- Carries the sliding quill that supports the free end of the work on a CNC router's rotary axis. One person lifts the whole unit. 500 a year.
- Datum: the quill's axis and the body's front face.
- Saddle: its top is 25 mm below the axis. M5 screws 9 and 71 mm back, 13 mm either side, reach 10 mm up; 5 mm dowels 20 and 60 mm back, on the centre line, reach 6 mm.
- Quill: 24.96 mm; its rear end stays at least 41 mm back. An M6 dog screw from below, 30 mm back, keys it.
- Two 14.96 mm bushes, one from each side, 16 mm above the axis, pinch it at any extension.
- Retainer, 80 mm back: 24.98 x 4 mm spigot, four M3 on a 32 mm circle.
- Keys for the saddle's screws need everything beyond 23 mm sideways clear.
- Loads: 500 N along the axis; 200 N across it, 98 mm ahead.
- Axis true to the chuck's within 0.05 mm.

The body has to hold the quill's axis true to its foot and give the lock something to work in. I mill it from 6061 bar, 80 x 44 x 50 mm. It weighs about 0.35 kg; steel would make it 1 kg.

The 25 mm quill bore is cut last, measured from the finished foot, because the axis height has to match the chuck's.

The 15 mm cross bore breaks 4 mm into the quill's bore, so the bushes reach the quill. It leaves 1.5 mm of metal above. I put it 26 mm behind the front face. The quill's rear end never comes nearer than 41 mm, so the lock always has steel under it.

An upward cut with full thrust tips the body about its rear edge: 200 x 0.178 + 500 x 0.025 = 48.1 Nm. The front pair of M5 screws, 71 mm from that edge, shares 48.1 / 0.071 = 677 N. Their threads are 11 mm deep, and the drilled cores stop 3.4 mm short of the quill's bore.

The part in build123d (millimetres):

```python
"""Tailstock body. Origin on the quill's axis, halfway along the body: x runs forward, with the front face at x = 40, and z runs up."""

from math import cos, radians, sin
from build123d import *

PITCH = {3: 0.5, 4: 0.7, 5: 0.8, 6: 1, 8: 1.25, 10: 1.5}
SMALL_THREAD = 7
TAIL_THREAD = 11
CENTRE_HEIGHT = 65
DOWEL_HOLE = 7
DOWEL_SLIP = 5.05
SADDLE_L = 80
RISER_H = 40
TAIL_SCREWS = [(x, y) for x in (-31, 31) for y in (-13, 13)]
TAIL_DOWELS = [(-20, 0), (20, 0)]
TAIL_W, TAIL_H = 44, 2 * (CENTRE_HEIGHT - RISER_H)
QUILL_D = 25
DOG_X = 10
LOCK_X = 14
LOCK_Z = 16
BUSH_D = 15
RETAINER_CIRCLE = 32


def polar(r, angle):
    return r * cos(radians(angle)), r * sin(radians(angle))


def circle_of(d, n, start=0):
    return [polar(d / 2, start + k * 360 / n) for k in range(n)]


def from_below(z, places=((0, 0),)):
    """Places for holes into a face at z that looks down."""
    return [Location((x, y, z), (180, 0, 0)) for x, y in places]


def tapped(d, depth):
    """A blind thread, its core drilled three pitches deeper."""
    Hole(d / 2, depth)
    Hole((d - PITCH[d]) / 2, depth + 3 * PITCH[d])


with BuildPart() as body:
    Box(SADDLE_L, TAIL_W, TAIL_H)
    with Locations(Plane.YZ):
        Hole(QUILL_D / 2)
    with Locations(Plane.XZ), Locations((LOCK_X, LOCK_Z)):
        Hole(BUSH_D / 2)
    with Locations(Plane.ZY.offset(SADDLE_L / 2)), Locations(circle_of(RETAINER_CIRCLE, 4)):
        tapped(3, SMALL_THREAD)
    with Locations(from_below(-TAIL_H / 2, TAIL_SCREWS)):
        tapped(5, TAIL_THREAD)
    with Locations(from_below(-TAIL_H / 2, TAIL_DOWELS)):
        Hole(DOWEL_SLIP / 2, DOWEL_HOLE)
    with Locations(from_below(-TAIL_H / 2, [(DOG_X, 0)])):
        Hole(6 / 2, TAIL_H / 2)

result = body.part
```
